An optical encoder needs a carrier for its light source and circuit board that also keeps dust off its disc. Datum: shaft axis and the motor bracket's rear face.

- Bracket: 12 mm pilot, 1.2 mm high; M2 threads at (±13.6, 0) for screws that also hold the board.
- Disc, 22 mm across, spins at heights 8.7 to 9.7; its 10 mm hub starts at 1.8.
- Emitter board, 1 mm thick, underside at 2.0, within radius 13.4, |x| < 7 and y < -5.8. It and the 1.1 mm lens foot on it have 1.5 mm holes at (±4.6, -9).
- Main board, 32 mm across, underside at 11.7, with 1.5 mm holes at (-8.2, -11.6) and (9.2, 10.8). It must shift 0.1 mm for alignment.
- Emitter pins end at 13.8 and enter sockets that hang 0.4 mm below the main board.
- Room: 16.3 mm radius.
- Warm motor; 100,000 a year.

The gap between light, disc and detector depends on this part's height, so I want a stiff resin that holds its size when warm: PPS with 40% glass, injection moulded.

It is a cup 30 mm across and 11.7 mm high, and the main board is its lid. The 12.15 mm hole in its floor centres it on the pilot. The wall thins from about 1.3 mm at the floor to 0.9 mm at the rim, because both faces have draft. Posts round the two screws carry the clamping force and clear the disc by about 0.45 mm.

Two pegs on the rim rise to 14.7 mm. The board finds them while its sockets are still 0.5 mm above the pin tips, so the pins enter straight. The pegs are 1.3 mm in 1.5 mm holes, which leaves the shift for alignment. Two stepped pegs on the floor hold the emitter board at 2.0 mm and locate the lens.

The outer wall leans in to a radius of 14.80 mm at the rim, and the two rim pegs reach 14.86 mm. On a plain wall they would overhang by up to 0.06 mm and couldn't leave the mould cleanly, so the outer wall has a column under each peg, 1.9 mm across at the bottom and 1.5 mm at the rim, with the same 1° draft. It reaches 15.2 mm from the axis, well inside the room.

CAD program (build123d, mm):

```python
"""Encoder base. A cup round the disc that carries the emitter and the board; its pegs lead the board onto the emitter's pins."""

import math
from build123d import *

DRAFT = 1
LEAD_IN = 0.3
BASE_PILOT_D = 12
BASE_PLAY = 0.15
BASE_SCREWS = [(13.6, 0), (-13.6, 0)]
BASE_D, BASE_WALL, BASE_H, BASE_POST_D, BASE_HOLE_D = 30, 1.2, 11.7, 4.6, 2.2
BASE_PEGS, BASE_PEG_L = [(-8.2, -11.6), (9.2, 10.8)], 3
OPTIC_PEG_D = 1.4
TRACK_R = 9  # from the shaft's axis to the middle of the lens, which lies on the line between its two pegs
EMITTER_AT = 2
EMITTER_T = 1
EMITTER_PEGS = [(-4.6, -TRACK_R), (4.6, -TRACK_R)]
LENS_FOOT_T = 1.1
ABOVE = (Align.CENTER, Align.CENTER, Align.MIN)


def slope(degrees):
    return math.tan(math.radians(degrees))


def drafted(sketch, height, angle):
    """A level sketch drawn up, or down if height is negative; it narrows by the angle as it goes, or widens if that is negative."""
    solids = []
    for face in sketch.faces():
        with BuildPart() as part:
            extrude(face, abs(height), dir=(0, 0, math.copysign(1, height)))
            draft([f for f in part.faces() if abs(f.normal_at().Z) < 0.01], Plane(face.center(), z_dir=(0, 0, height)), angle)
        solids += part.solids()
    return solids


def turned(points):
    """A solid turned about Z from a profile of (radius, height)."""
    with BuildPart() as part:
        with BuildSketch(Plane.XZ):
            with BuildLine():
                Polyline(*points, close=True)
            make_face()
        revolve(axis=Axis.Z)
    return part.part


def pin_hole(d, start, end):
    """What a mould's tapered pin leaves, d across at its tip, which is at z = start."""
    return turned([(0, start), (d / 2, start), (d / 2 + abs(end - start) * slope(DRAFT * 0.7), end), (0, end)])


with BuildPart() as part:
    with BuildSketch(mode=Mode.PRIVATE) as outside:
        Circle(BASE_D / 2)
        with Locations(*BASE_SCREWS):
            Circle(BASE_POST_D / 2)
        with Locations(*BASE_PEGS):  # a column under each peg, which would overhang the drafted wall
            Circle(OPTIC_PEG_D / 2 + 0.25)
    add(drafted(outside.sketch, BASE_H, DRAFT))
    with BuildSketch(Plane.XY.offset(BASE_H), mode=Mode.PRIVATE) as room:
        Circle(BASE_D / 2 - BASE_WALL + 0.1)
        with Locations(*BASE_SCREWS):
            Circle(BASE_POST_D / 2 - 0.2, mode=Mode.SUBTRACT)
        with Locations(*BASE_PEGS):
            Circle(OPTIC_PEG_D / 2 + 0.05, mode=Mode.SUBTRACT)
    add(drafted(room.sketch, BASE_WALL - BASE_H, DRAFT), mode=Mode.SUBTRACT)
    Hole((BASE_PILOT_D + BASE_PLAY) / 2)
    with Locations(*BASE_SCREWS):
        add(pin_hole(BASE_HOLE_D, 0, BASE_H), mode=Mode.SUBTRACT)
    with Locations(*[(x, y, BASE_H) for x, y in BASE_PEGS]):
        Cylinder(OPTIC_PEG_D / 2 - 0.05, BASE_PEG_L, align=ABOVE)
    chamfer(part.edges().group_by(Axis.Z)[-1], LEAD_IN)
    with Locations(*EMITTER_PEGS):
        Cylinder(OPTIC_PEG_D, EMITTER_AT, align=ABOVE)
        Cylinder(OPTIC_PEG_D / 2, EMITTER_AT + EMITTER_T + LENS_FOOT_T, align=ABOVE)

result = part.part
```
